- Purpose: hold one end of a hand-turned worm shaft beside a steel side plate.
- Datum: the worm's axis. The plate's face is 26 mm from it and parallel to it; the plate is 4 mm thick.
- Bearing: a pressed bush, 26 mm outside, with a body 17 mm long and a 32 mm flange that takes the thrust.
- Fixing from the plate's far side: two M6 x 14 screws with 1.6 mm washers, 12 mm either side of the axis, square to it. Between them a 6 x 12 mm dowel sets the position, flush with the plate's far face.
- Room: a toothed sector sweeps past. Stay within 23 mm of the axis on that side.
- Load: 681 N along the worm, either way, and up to 280 N across it.
- Grease, spatter, grinding dust.
- 2,000 a year.

Worm mesh depends on where the bush sits, so outline and bush seat are milled from S235 in one set-up. The back is faced in a second, and its holes are made in a jig that locates in the seat.

The block is 17 mm thick, as long as the bush's body, so the flange seats on one face and the bush ends flush with the other. It is 40 mm high, which keeps it 3 mm inside the sector's limit.

The thrust tries to tip the block: 681 N x 26 mm = 17.7 N m. Over half the 17 mm foot, the two screws share 2.1 kN, about 1 kN each, which is light for M6. Each screw reaches 8.4 mm into a thread 12 mm deep.

The dowel hole is 5.98 mm for a tight fit and 9 mm deep, for the 8 mm of dowel inside the block. It stops short of the bush. The outer corners are bevelled by 11 mm, and the block is blackened.

The model, in CadQuery:

```python
"""Worm block."""

import math
import cadquery as cq

THREAD = {3: (0.5, 2.5, 3.4), 4: (0.7, 3.3, 4.5), 5: (0.8, 4.2, 5.5), 6: (1, 5, 6.6), 8: (1.25, 6.8, 9)}
LEAD_IN = 0.5
PLATE_X = 176
PLATE_T = 4
WORM_X = 150
WORM_BUSH = (20, 26, 20, 32, 3)  # flanged sintered iron: bore, outside, length, flange, its thickness
BLOCK_T = 17
BLOCK_H = 40
BLOCK_NOSE = 18
BLOCK_CHAMFER = 11
BLOCK_BOLTS = 24
BLOCK_BACK = PLATE_X - WORM_X
BLOCK_TAP = (6, 12, 15.5)
DOWEL_D, DOWEL_L = 6, 12  # one in each block, to set the worm's mesh and float
DOWEL_HOLE = DOWEL_D - 0.02
DOWEL_HOLE_DEPTH = DOWEL_L - PLATE_T + 1


def round_piece(points):
    """A round piece about Z, from the corners (radius, z) of its half section."""
    return cq.Workplane("XZ").polyline(points).close().revolve(360, (0, 0), (0, 1))


def tapped(d, depth, drilled):
    """A blind tapped hole that runs from the origin along -z."""
    core = THREAD[d][1] / 2
    return round_piece([(0, 0), (d / 2, 0), (d / 2, -depth), (core, -depth), (core, -drilled), (0, -drilled - core * math.tan(math.radians(20)))])


BLOCK_OUTLINE = [(BLOCK_BACK, -BLOCK_H / 2), (BLOCK_BACK, BLOCK_H / 2), (BLOCK_CHAMFER - BLOCK_NOSE, BLOCK_H / 2), (-BLOCK_NOSE, BLOCK_H / 2 - BLOCK_CHAMFER), (-BLOCK_NOSE, BLOCK_CHAMFER - BLOCK_H / 2), (BLOCK_CHAMFER - BLOCK_NOSE, -BLOCK_H / 2)]

block = (
    cq.Workplane("XY")
    .polyline(BLOCK_OUTLINE)
    .close()
    .moveTo(0, 0)
    .circle(WORM_BUSH[1] / 2)  # H7 for the bush
    .extrude(BLOCK_T / 2, both=True)
    .edges("%CIRCLE")
    .chamfer(LEAD_IN)
)

tap = tapped(*BLOCK_TAP).rotate((0, 0, 0), (0, 1, 0), 90)
for s in (-1, 1):
    block = block.cut(tap.translate((BLOCK_BACK, s * BLOCK_BOLTS / 2, 0)))

dowel_hole = round_piece([
    (0, 0),
    (DOWEL_HOLE / 2, 0),
    (DOWEL_HOLE / 2, -DOWEL_HOLE_DEPTH),
    (0, -DOWEL_HOLE_DEPTH - DOWEL_HOLE / 2 * math.tan(math.radians(31))),  # the drill's point
])
block = block.cut(dowel_hole.rotate((0, 0, 0), (0, 1, 0), 90).translate((BLOCK_BACK, 0, 0)))

result = block
```
